Design the sliding outer half of a wrench handle, which includes the hand grip. Distances run from its front end.

It slides on a 23.8 mm round steel shank that reaches 482 mm inside when closed. It draws out 375 mm, which leaves 100 mm of the shank's full diameter inside. The proof load is a sideways push at mid-grip, 445 mm from the front: 2,680 N closed, 1,565 N open.

The front end carries the length lock:

- a 5 mm lock ball at 7.5 mm, on top, and a 6 mm guide ball at 17.5 mm, below; both pass through to the shank
- a collar with a 30.2 mm bore, sliding over both balls
- a DIN 7993 A30 ring centred at 3 mm, which stops the collar
- a washer, 30.2 mm bore, that needs a shoulder facing forward at 41.5 mm

A cap with a 25.56 mm plug, 13 mm long, is pressed into the rear. Hands may be wet or greasy, and salt and grit are normal. Yearly need: 6,000.

Bending is worst with the handle closed: 2,680 N acting 229 mm behind the end of the guide gives 612 N m. A 32 mm tube with a 25 mm rear bore has 2,018 mm³ of section modulus, so it sees about 300 MPa. 42CrMo4 carries that easily; I harden it because the balls bear on it.

Drawn tube saves boring 516 mm of solid bar. The front 216 mm of bore is honed to 24 mm, for 0.2 mm of clearance on the shank. The rest is drilled to 25 mm, so only a short length needs honing after hardening, and the guide still holds the whole 100 mm overlap.

The nose is turned to 30 mm for the collar, with the ring's groove and a 32 mm shoulder. The ball holes are 0.1 mm over ball size and lie top and bottom, on the neutral axis of the sideways load.

A diamond knurl 141 mm long gives the wet grip. The rear seat is 25.5 mm for the cap's press fit. The outside is chromed.

The part in CadQuery (millimetres):

```python
"""Tube. x runs back along its axis and z points up; the front end lies at x = 82.5."""

import math
import cadquery as cq

PLAY = 0.1
TUBE_D, TUBE_BORE, TUBE_X, TUBE_END = 32, 24, 82.5, 599
RELIEF_D, RELIEF_L = 25, 300  # the honed front of the bore guides the shank, the rear is drilled clear of it
KNURL_X = 457
KNURL_END = 598
KNURL_TEETH = 44
KNURL_RELIEF = 0.08  # its points and valleys are drawn closer to the tube's face than they are rolled
NOSE_D, NOSE_END, SNAP_X, SNAP_WIRE = 30, 124, 85.5, 2  # groove for DIN 7993 A30
LOCK_X, LOCK_D, GUIDE_X, GUIDE_D = 90, 5, 100, 6
SEAT_D = 25.5
PLUG_L = 13
POINT = 0.3  # length of a drill's point, in diameters


def polar(r, angle):
    return r * math.cos(math.radians(angle)), r * math.sin(math.radians(angle))


def make_knurl():
    """Rows of diamonds, each half a pitch round from the one before."""
    rows = round(2 * KNURL_TEETH * (KNURL_END - KNURL_X) / (math.pi * TUBE_D))
    outlines = []
    for row in range(rows + 1):
        x = KNURL_X + (KNURL_END - KNURL_X) * row / rows
        reliefs = [(-1) ** (k + row) if 0 < row < rows else -1 for k in range(2 * KNURL_TEETH)]
        points = [cq.Vector(x, *polar(TUBE_D / 2 + KNURL_RELIEF * relief, 180 * k / KNURL_TEETH)) for k, relief in enumerate(reliefs)]
        outlines.append(cq.Wire.makePolygon(points, close=True))
    return cq.Workplane(obj=cq.Solid.makeLoft(outlines, True))


r, nose, bore, seat, relief = TUBE_D / 2, NOSE_D / 2, TUBE_BORE / 2, TUBE_END - PLUG_L - 1, TUBE_END - RELIEF_L
inside = (
    cq.Workplane("XY")
    .polyline([(TUBE_X, 0), (TUBE_END, 0), (TUBE_END, SEAT_D / 2 + 0.5), (TUBE_END - 0.5, SEAT_D / 2), (seat, SEAT_D / 2), (seat, RELIEF_D / 2),
               (relief, RELIEF_D / 2), (relief - POINT * (RELIEF_D - TUBE_BORE), bore), (TUBE_X + 0.5, bore), (TUBE_X, bore + 0.5)])
    .close()
    .revolve(360, (0, 0, 0), (1, 0, 0))
)
# Ball holes
lock_hole = cq.Workplane("XY", origin=(LOCK_X, 0, 0)).circle((LOCK_D + PLAY) / 2).extrude(TUBE_D)
guide_hole = cq.Workplane("XY", origin=(GUIDE_X, 0, 0)).circle((GUIDE_D + PLAY) / 2).extrude(-TUBE_D)
inside = inside.union(lock_hole).union(guide_hole)

front = (
    cq.Workplane("XY")
    .moveTo(TUBE_X, 0)
    .lineTo(TUBE_X, nose - 0.5)
    .lineTo(TUBE_X + 0.5, nose)
    .lineTo(SNAP_X - SNAP_WIRE / 2, nose)
    .threePointArc((SNAP_X, nose - SNAP_WIRE / 2), (SNAP_X + SNAP_WIRE / 2, nose))
    .lineTo(NOSE_END, nose)
    .lineTo(NOSE_END, r)
    .lineTo(KNURL_X, r)
    .lineTo(KNURL_X, 0)
    .close()
    .revolve(360, (0, 0, 0), (1, 0, 0))
)
collar = (
    cq.Workplane("XY")
    .polyline([(KNURL_END, 0), (KNURL_END, r), (TUBE_END - 0.3, r), (TUBE_END, r - 0.3), (TUBE_END, 0)])
    .close()
    .revolve(360, (0, 0, 0), (1, 0, 0))
)
tube = front.union(make_knurl(), clean=False).union(collar, clean=False).cut(inside, clean=False)

result = tube
```
